- A robot's encoders are backed by a small battery. This part closes the battery's window in the rear panel and carries the battery and its circuit board on its inner side.
- Datum: the window's centre. The window is 48 mm wide and 60 mm high; M4 threads lie 37 mm above and below.
- Other fittings leave 35 mm to each side and 47 mm up and down on the panel's face.
- The board is 42 × 26 mm, with two holes 33 mm apart on its middle line.
- The cell is 14.5 mm in diameter and 25 mm long.
- Both must come out through the window with the part, for a change in the field with the robot live.
- Number needed: 1,500 a year.

If lid and carrier are one piece, two screws bring the whole battery unit out into the light. A flat plate is enough: 1.9 mm DC01, laser cut and painted.

It measures 58 × 84 mm. That overlaps the window by 5 mm at each side and by 12 mm at top and bottom, where the screws go.

What it carries must pass through 48 × 60 mm. The board lies across the upper half, its centre 16 mm above the middle, so its top edge clears the window by 1 mm. The cell lies across the lower half, in a clip fixed 6 mm below the middle.

Board and clip are held by standoffs and a stud pressed into three holes. Pressed-in parts can't turn when a nut is undone.

The part in CadQuery (millimetres):

```python
"""Battery plate."""

import cadquery as cq

NEAR, FAR = -1, 1
SIDES = (NEAR, FAR)
CLEAR = {2.5: 2.9, 3: 3.4, 4: 4.5, 5: 5.5, 6: 6.6}
STEEL_SHEET = 1.9
BATTERY_W = 58
BATTERY_H = 84
BATTERY_SCREWS = [(0, -37), (0, 37)]
CLIP_DOWN = 6
BOARD_HOLES = 33
BOARD_UP = 16

BOARD_POSTS = [(s * BOARD_HOLES / 2, BOARD_UP) for s in SIDES]


def battery_plate():
    return (
        cq.Workplane("XY")
        .rect(BATTERY_W, BATTERY_H)
        .extrude(STEEL_SHEET)
        .edges("|Z")
        .fillet(4)
        .faces(">Z")
        .workplane(origin=(0, 0, STEEL_SHEET))
        .pushPoints(BATTERY_SCREWS)
        .hole(CLEAR[4])
        .pushPoints(BOARD_POSTS)
        .hole(4.2)
        .pushPoints([(0, -CLIP_DOWN)])
        .hole(3)
    )


result = battery_plate()
```
